Between hinge and motor, each long arm of a spraying drone needs a straight hollow member. Distances are from its inner end.

- A hinge sleeve with a 40.1 mm bore grips it from 0 to 56 mm. An M3 set screw enters from the top at 30 mm and fixes its rotation.
- The motor's clamp, also 40.1 mm in bore, grips it from 484 to 536 mm. An M4 set screw enters from the side at 518 mm, a quarter turn from the first.
- The rotor axis is at 522 mm. Peak thrust is 215 N upward.
- Inside, a 12 mm harness coils to 36 mm across.
- Rain, chemicals and constant vibration.
- Low mass matters, as do straightness and price.
- 800 a year.

The worst section is the mouth of the hinge sleeve. There the lever is 522 - 56 = 466 mm and the moment 100 N m. The clamps fix the outside at 40 mm, and the coiled harness needs a bore above 36, so the wall must stay under 2 mm.

A 1.5 mm wall leaves a 37 mm bore and gives 60 MPa, well under the yield of 6061-T6. The end rises about 3 mm at full thrust. A 1 mm wall would reach 86 MPa, and I keep that margin for vibration.

Stock tube needs only sawing, to 536 mm, and weighs 0.26 kg. Two holes, 3.2 and 4.2 mm, let the set screws pass into the wall as keys. They are drilled in one jig, because the angle between them decides whether the motor stands upright. Paint protects the outside between the clamps. The gripped ends are masked, 56 mm at the hinge and 52 mm at the motor, because a coat of 0.05 mm would fill the 0.1 mm play in the bores.

The part in CadQuery (millimetres):

```python
"""Long tube, along x from the hinge's joint plane, with z up. Its inner end is at x = 30, so x is 30 more than the brief's distances."""

import cadquery as cq

LONG_ARM = 552
TUBE_D, TUBE_WALL = 40, 1.5
KNUCKLE_SEAT = 30
KNUCKLE_KEY_X = 60
SLEEVE_KEY = 3
CLAMP_KEY = 4
KEY_PLAY = 0.2
TUBE_END = 14
CLAMP_KEY_X = (-4, 11)


def key_hole(plane, at, key, wall=TUBE_WALL):
    """A cutter for a key's hole through one wall, from a point along the plane's normal."""
    return cq.Workplane(plane, origin=at).circle((key + KEY_PLAY) / 2).extrude(wall + 2)


start = KNUCKLE_SEAT
end = LONG_ARM + TUBE_END

result = (
    cq.Workplane("YZ")
    .workplane(offset=start)
    .circle(TUBE_D / 2)
    .circle(TUBE_D / 2 - TUBE_WALL)
    .extrude(end - start)
    .cut(key_hole(cq.Plane.named("XY").rotated((180, 0, 0)), (KNUCKLE_KEY_X, 0, TUBE_D / 2), SLEEVE_KEY)
         if False else
         cq.Workplane("XY", origin=(KNUCKLE_KEY_X, 0, TUBE_D / 2))
         .circle((SLEEVE_KEY + KEY_PLAY) / 2)
         .extrude(-(TUBE_WALL + 2)))
    .cut(key_hole("XZ", (LONG_ARM + CLAMP_KEY_X[0], TUBE_D / 2, 0), CLAMP_KEY))
)
```
